Please design the cover over the gear side of the pasta machine's body. It keeps flour and fingers out, and it also limits the thickness knob's turn.

Positions are (y, z) from the table top under the machine's centre, y to the rear; depths run outward from the side plate's inner face. The styling outline has corners (±30.2, 0), (25.2, 72), (60, 72), (72, 84), (72, 111), (50, 125), (-16.5, 125), (-36.5, 85.8) and (-24.9, 76). The plate's rim lies 0.75 mm inside it and is 7 mm deep. The base's top is at z = 10. Bolt heads inside reach a depth of 13.7 mm, and an M4 tapped post at (6.6, 104.7) ends at 14.0 mm.

The knob turns about (15.1, 96.3). Its hub is 11.6 mm across, and its 3 mm pin swings 88 degrees each way from 45 degrees below the rear horizontal, at 14 mm radius. Stop it within 5 degrees beyond that. The knob is 45 mm across, and its marks need something to be read against. 100,000 a year, wiped clean.

This is a shallow box with a visible face, so I draw it from 0.5 mm 430 stainless steel, trim it, pierce it afterwards and give it a chrome flash. Its edges have a 4 mm radius, eight thicknesses, which suits drawing.

The outside follows the styling line. That leaves 0.25 mm round the plate's rim, which the skirt overlaps by 2 mm, so the rim locates the cover and one M4 screw holds it. The face is 14.5 mm out: it rests on the post and clears the bolt heads by 0.3 mm. Below z = 58 it steps in by 1.5 mm. The bottom is open and stops 0.25 mm above the base.

A 13 mm hole passes the hub. The pin runs in a curved slot 4.2 mm wide, whose ends stop it 3 degrees past its last position. The screw is 12 mm from the knob's axis, so the knob hides it. A 2 mm hole at 25 mm radius, just outside the knob, is the pointer.

The part in CadQuery (millimetres):

```python
"""Right cover. X is the brief's y, Y is its z, and Z is the depth outward from the side plate's inner face."""

from math import atan2, cos, degrees, radians, sin, tan
import cadquery as cq


def polar(r, angle, about=(0, 0)):
    return about[0] + r * cos(radians(angle)), about[1] + r * sin(radians(angle))


BASE_TOP = 10
SCREW_HOLE = 4.5
COVER_T, COVER_R, COVER_PLAY, SEAM = 0.5, 4, 0.25, 5
BODY_FACE = 14.5
CREASE_Z, CREASE_DEPTH, CREASE_RUN = 58, 1.5, 4
TOP, LEG_Y, LEG_TAPER, SLOPE = 125, 29.5, 0.07, 27
BROW = (-16.5, TOP)


def on_slope(along, out=0):
    return polar(out, 180 - SLOPE, polar(along, 90 - SLOPE, BROW))


def body_corners(bottom):
    """Side outline of an upright, as (y, z, radius)."""
    leg = lambda z: LEG_Y - LEG_TAPER * (z - BASE_TOP)
    return [(-leg(bottom), bottom, 6), (leg(bottom), bottom, 6), (leg(72), 72, 8), (60, 72, 8), (72, 84, 8), (72, 111, 6),
            (50, TOP, 6), (*BROW, 6), (*on_slope(-44), 6), (-leg(76), 76, 12)]


ROLLER_D = 24
ROLLER_Z = 97.5
MAIN_D = 11.88
MAIN_BORE = 12
MAIN_CLOSURE = 0.04  # a bush's bore closes by this as it is pressed into its plate
SHAFT_D = 10
SHAFT_BORE = 10.1
SHAFT_END_D = 6.9
SHAFT_HOLE = 7
MID_GAP, THROW = 1.7, 1.25  # sheets of 0.5 to 3, drawn at the middle setting
BEARING_PLAY = (MAIN_BORE - MAIN_CLOSURE - MAIN_D + SHAFT_BORE - SHAFT_D + SHAFT_HOLE - SHAFT_END_D) / 2  # the dough parts the rollers by this, at both ends alike
DRIVE = (-10.5, ROLLER_Z)
GAP = (DRIVE[0] + ROLLER_D + MID_GAP - BEARING_PLAY, ROLLER_Z)
SHAFT = (GAP[0], ROLLER_Z - THROW)
SETTINGS = 9
STEP = 22
OVERRUN = 3
SWING = STEP * (SETTINGS - 1) / 2
PIN_R = 14
PIN_AT = -45
PIN_D = 3
PIN_SLOT = 4.2
POINTER_AT = 145
POINTER_R = 25
POINTER_D = 2
KNOB_HUB = 11.6
RIGHT_SCREW = polar(12, PIN_AT + 180, SHAFT)


def outline(corners, inset=0):
    points = [c[:2] for c in corners]
    sketch = cq.Sketch().polygon(points + points[:1])
    for x, y, r in corners:
        sketch = sketch.vertices(cq.selectors.NearestToPointSelector((x, y, 0))).fillet(r).reset()
    if inset:
        sketch = sketch.wires().offset(-inset, mode="i").reset()
    return sketch


COVER_CORNERS = body_corners(0)


def cover_form(corners, face, inset=0):
    """The solid that the outside of a cover encloses, or with inset its inside. Below the crease the face steps in."""
    high, low = face - inset, face - CREASE_DEPTH - inset
    z = CREASE_Z + inset * tan(atan2(CREASE_DEPTH, CREASE_RUN) / 2)
    crease = outline([(-20, low, 1), (z - CREASE_RUN, low, 5 + inset), (z, high, 5 - inset), (TOP + 20, high, 1), (TOP + 20, 30, 1), (-20, 30, 1)])
    form = (
        cq.Workplane("XY")
        .workplane(offset=SEAM)
        .placeSketch(outline(corners, inset))
        .extrude(face - SEAM - inset)
        .cut(cq.Workplane("YZ").placeSketch(crease).extrude(100, both=True))
    )
    walls = form.faces().filter(lambda f: abs(f.normalAt().z) < 0.01)
    return walls.edges().filter(lambda e: e.BoundingBox().zmin > SEAM + 1).fillet(COVER_R - inset)


def cover(corners, face, holes):
    part = (
        cover_form(corners, face)
        .cut(cover_form(corners, face, COVER_T))
        .cut(cq.Workplane("XY").box(200, 2 * (BASE_TOP + COVER_PLAY), 100))
    )
    for centre, d in holes:
        part = part.cut(cq.Workplane("XY").pushPoints([centre]).circle(d / 2).extrude(face))
    return part


RIGHT_COVER_HOLES = [(SHAFT, KNOB_HUB + 1.4), (RIGHT_SCREW, SCREW_HOLE), (polar(POINTER_R, POINTER_AT, SHAFT), POINTER_D)]


def pin_window():
    """The index pin swings in this slot, and its ends stop the knob a little past the first and last settings."""
    reach = SWING + OVERRUN - degrees((PIN_SLOT - PIN_D) / 2 / PIN_R)
    start, end = PIN_AT - reach, PIN_AT + reach
    inner, outer = PIN_R - PIN_SLOT / 2, PIN_R + PIN_SLOT / 2
    return (
        cq.Workplane("XY")
        .moveTo(*polar(outer, start, SHAFT))
        .threePointArc(polar(outer, PIN_AT, SHAFT), polar(outer, end, SHAFT))
        .threePointArc(polar(PIN_SLOT / 2, end + 90, polar(PIN_R, end, SHAFT)), polar(inner, end, SHAFT))
        .threePointArc(polar(inner, PIN_AT, SHAFT), polar(inner, start, SHAFT))
        .threePointArc(polar(PIN_SLOT / 2, start - 90, polar(PIN_R, start, SHAFT)), polar(outer, start, SHAFT))
        .close()
    )


result = cover(COVER_CORNERS, BODY_FACE, RIGHT_COVER_HOLES).cut(pin_window().extrude(BODY_FACE))
```
